On a tracked slope mower the body swings 20 degrees each way about a lengthwise axis, and this piece holds one end of a 30 mm pivot pin between two chassis side members. Measured from that axis, their inner faces lie 194 mm to each side and they reach from 110 to at least 205 mm below it; the body's floor lies 70 mm above it and leans with the body. For service a second 30 mm pin locks the body through a tongue, whose hole lies 140 mm below the axis in a round end of 32 mm radius, and this pin needs a parking place clear of the swinging tongue. Each piece takes 18 kN downward, shocks included; separate ribs take the fore-and-aft thrust, and 240 are needed a year.

The load lies in one plane, so a flat plate does the job: 12 mm S355, laser cut with all its holes. It spans the 388 mm between the side members. Its ends are 70 mm high and stop 10 mm below the members' top edges, which leaves a ledge for the weld.

The top is rounded to 48 mm about the axis. That leaves 33 mm of steel round the hole and stays under the leaning floor. As a beam, 18 kN × 388 / 4 = 1.75 kN m; at the middle, less two holes, this gives about 21 MPa. Bearing pressure under the pin is 18,000 / (30 × 12) = 50 MPa.

All three holes are 30.25 mm, so a pin slips in by hand. The parking hole lies 135 mm to one side and 145 mm down. At full lean the tongue's end still passes about 41 mm from the parked pin.

The model, in FreeCAD:

```python
"""Pedestal."""

import math
import FreeCAD as App
import Part
from FreeCAD import Vector

PIN_HOLE = 30.25
CHEEK = 12
SPINE_Y = 194
SPINE_Z = (230, 410)
LEVEL_Z = 520
LOCK_HOLE = (0, -140)
PARKING_HOLE = (-135, -145)
HEAD_RADIUS = 48

low, high = 330 - LEVEL_Z, SPINE_Z[1] - 10 - LEVEL_Z

# The sloping sides run from the shoulders tangent to the round head
t = math.atan2(high, SPINE_Y) + math.acos(HEAD_RADIUS / math.hypot(SPINE_Y, high))
y, z = HEAD_RADIUS * math.cos(t), HEAD_RADIUS * math.sin(t)
x = -CHEEK / 2

sides = Part.makePolygon([
    Vector(x, y, z),
    Vector(x, SPINE_Y, high),
    Vector(x, SPINE_Y, low),
    Vector(x, -SPINE_Y, low),
    Vector(x, -SPINE_Y, high),
    Vector(x, -y, z),
])
head = Part.Arc(Vector(x, -y, z), Vector(x, 0, HEAD_RADIUS), Vector(x, y, z)).toShape()
cheek = Part.Face(Part.Wire(sides.Edges + [head])).extrude(Vector(CHEEK, 0, 0))

holes = [
    Part.makeCylinder(PIN_HOLE / 2, 2 * CHEEK, Vector(-CHEEK, *at), Vector(1, 0, 0))
    for at in ((0, 0), LOCK_HOLE, PARKING_HOLE)
]

result = cheek.cut(holes)
Part.show(result)
```
